An infrared camera in a delivery robot's head looks straight up at the ceiling to find its position. This window covers it.

- It fills an opening in a 3 mm white plastic shell, which appears from above as a 42 mm circle.
- The opening's axis leans forward 25 degrees from upright as it rises; its walls follow it, and widen outward by about 3.6 degrees a side.
- The outer face must continue the gently curved crown.
- The camera's 16 mm lens barrel ends about 10 mm under the outer face, at the middle of the opening. It sees 120 degrees.
- The camera should not be noticeable to guests.
- The window must not fall in when pressed or wiped.
- 3,000 a year, indoors.

The camera's cone is about 10 x tan 60° = 17 mm in radius at the outer face, so it passes inside the 21 mm opening. The whole window has to be optically clean.

I mould it in dark polycarbonate of a grade that passes infrared, with polished faces. The material is tough enough to be leant on, and its colour hides the lens. Inner and outer faces both follow the crown, on average 2.7 mm apart, as the program's 3 mm inset comes out a little short here; so the window bends the picture little.

Its edge is a cone that leans with the opening, 0.05 mm smaller all round. Adhesive holds it. One side has a small flat, 20.8 mm from the centre, where the gate is cut off without spoiling the round edge. Over the lens the outer face runs on unbroken, and the window keeps its full thickness. A sunk eye there, 18 mm wide and 0.4 mm deep, would have its rim 9 mm from the centre, well inside the camera's 17 mm cone, and so put a ring in the picture. It would also break the crown's curve and show guests where the lens is.

The part in FreeCAD (millimetres):

```python
"""Crown window, at its place in the robot: x is forward, y to the robot's left, z up; the origin lies on the floor under the drive axle."""

import math
import FreeCAD as App
import Part
from FreeCAD import Vector

Y = Vector(0, 1, 0)
FAR = 400  # past every outer face
WALL = 3
FULLNESS = 3.4  # exponent of the body's oval
SCREEN_SLOPE = 25
HEAD = App.Placement(Vector(46, 0, 1035), App.Rotation(Y, SCREEN_SLOPE))  # its z runs along the opening's axis
BODY_ROWS = [(-263, 30, 263, 30, 223), (-270, 105, 270, 105, 231), (-274, 185, 273, 185, 236), (-275, 275, 269.5, 275, 238.3),
             (-273, 370, 262, 370, 239), (-270, 475, 253, 472, 239), (-266, 588, 243.5, 577, 239), (-260, 705, 234.5, 675, 239),
             (-252, 825, 226.5, 754, 238), (-229, 927, 219, 819, 234.5), (-187, 1001, 210, 870, 226), (-152, 1050, 197, 909, 214.5),
             (-124, 1077.5, 182, 938, 203.5), (-94, 1085.5, 169, 962, 195), (-66, 1087, 158, 983, 188), (-40, 1087.5, 148, 1002, 181)]
CROWN_X, CROWN_D, CROWN_FLAT = -91, 42, 20.8


def polar(radius, degrees):
    return radius * math.cos(math.radians(degrees)), radius * math.sin(math.radians(degrees))


def oval_radius(a, b, degrees, fullness=FULLNESS):
    c, s = polar(1, degrees)
    return (abs(c / a) ** fullness + abs(s / b) ** fullness) ** (-1 / fullness)


def oval(a, b, centre, along, count=40):
    """A superellipse of half axes a (along the given direction) and b (along y), as a wire."""
    unit = [polar(oval_radius(1, 1, 360 * k / count), 360 * k / count) for k in range(count)]
    points = [centre + along * (a * x) + Y * (b * y) for x, y in unit]
    curve = Part.BSplineCurve()
    curve.interpolate(Points=points, PeriodicFlag=True, Parameters=[float(k) for k in range(count + 1)])
    return Part.Wire([curve.toShape()])


def skin(inset=0):
    """The body's outer form, or the same so far inside it."""
    rows = [(Vector(xr, 0, zr), Vector(xf, 0, zf), half) for xr, zr, xf, zf, half in BODY_ROWS]
    sections = []
    for k, (rear, front, half) in enumerate(rows):
        below, above = rows[max(k - 1, 0)], rows[min(k + 1, len(rows) - 1)]
        along = (front - rear).normalize()
        up = along.cross(Y)
        rear = rear + along * (inset / (above[0] - below[0]).normalize().dot(up))
        front = front - along * (inset / (above[1] - below[1]).normalize().dot(up))
        half -= inset * math.hypot(1, 2 * (above[2] - below[2]) / (above[0] + above[1] - below[0] - below[1]).dot(up))
        sections.append(oval((front - rear).Length / 2, half, (rear + front) * 0.5, along))
    return Part.makeLoft(sections, True, False, False, 8)


def crown_plug():
    """A cone along the opening's axis; where it meets the crown, it appears from above as a circle."""
    axis, r = HEAD.Rotation.multVec(Vector(0, 0, 1)), CROWN_D / 2
    ends = []
    for w in (-16, 16):
        centre = Vector(CROWN_X, 0, 1084) + axis * w
        ellipse = Part.Ellipse(centre + Y * (r + w / 16), centre + axis.cross(Y) * (r * 6 / 7 + w / 16), centre)
        ends.append(Part.Wire([ellipse.toShape()]))
    return Part.makeLoft(ends, True, True)


window = crown_plug().common(Part.makeBox(FAR, FAR + CROWN_FLAT, 200, Vector(-FAR, -FAR, 1000)))  # flat for the gate
window = window.common(skin())
window = window.cut(skin(WALL))

result = window
Part.show(result)
```
